Two cranks on a shaft raise the crossbar of a three-pole knife switch, each through one of these connecting pieces. Datum: the crank pin's axis.
- Crank pin: steel, 6 mm in diameter, turning in the part.
- Crossbar: a glass-fibre rod of 12 mm, with its axis 121 mm from the pin's and parallel to it. The part turns on the rod between two washers of 20 mm outside diameter that stand 3.4 mm apart.
- Load: opening the switch pushes the crossbar away from the crank. If an outer blade sticks, one of the two pieces takes 1.8 kN in compression.
- Use: 2,500 slow cycles by hand, in a dry indoor panel.
- Yearly need: 6,000.

The worst load is a push, so buckling sets the thickness. A strip 20 mm wide and 3 mm thick, pinned 121 mm apart, buckles at about π² × 206,000 × 45 / 121² = 6.2 kN, over three times the 1.8 kN. At 2 mm it would buckle at 1.85 kN, with no margin. Three millimetres also leaves 0.2 mm of play on each side between the washers.

The 20 mm width matches the washers and leaves 3.9 mm of steel beside the crossbar's hole. The push bears on the crank side of that hole and doesn't cross the steel beside it; only a pull does, and 1.8 kN of pull would give 77 MPa on its 7.8 × 3 = 23 mm². The narrowest section that the push crosses is at the spare hole: 12 × 3 = 36 mm², so 1.8 kN gives 50 MPa. The crank pin presses on its hole with 1,800 / (6 × 3) = 100 MPa. All this is well below the 235 MPa at which S235 yields, so that plain steel is enough.

The holes are 6.2 and 12.2 mm, 0.2 mm over pin and rod, so both ends turn freely. A spare 8 mm hole lies 40 mm from the crossbar's end. The flat shape with round ends is pierced and blanked from strip, then zinc plated.

The model, in FreeCAD:

```python
"""Link."""

import FreeCAD as App
import Part
from FreeCAD import Vector

STEEL_T = 3
PIN_HOLE = 6.2
CORE_HOLE = 12.2
LINK_L, LINK_W, LINK_SPARE_AT, LINK_SPARE_D = 121, 20, 40, 8

r = LINK_W / 2
outline = Part.Wire([
    Part.LineSegment(Vector(0, -r, 0), Vector(LINK_L, -r, 0)).toShape(),
    Part.Arc(Vector(LINK_L, -r, 0), Vector(LINK_L + r, 0, 0), Vector(LINK_L, r, 0)).toShape(),
    Part.LineSegment(Vector(LINK_L, r, 0), Vector(0, r, 0)).toShape(),
    Part.Arc(Vector(0, r, 0), Vector(-r, 0, 0), Vector(0, -r, 0)).toShape(),
])
link = Part.Face(outline).extrude(Vector(0, 0, STEEL_T))

for x, d in ((0, PIN_HOLE), (LINK_L - LINK_SPARE_AT, LINK_SPARE_D), (LINK_L, CORE_HOLE)):
    link = link.cut(Part.makeCylinder(d / 2, STEEL_T + 2, Vector(x, 0, -1)))

result = link
Part.show(result)
```
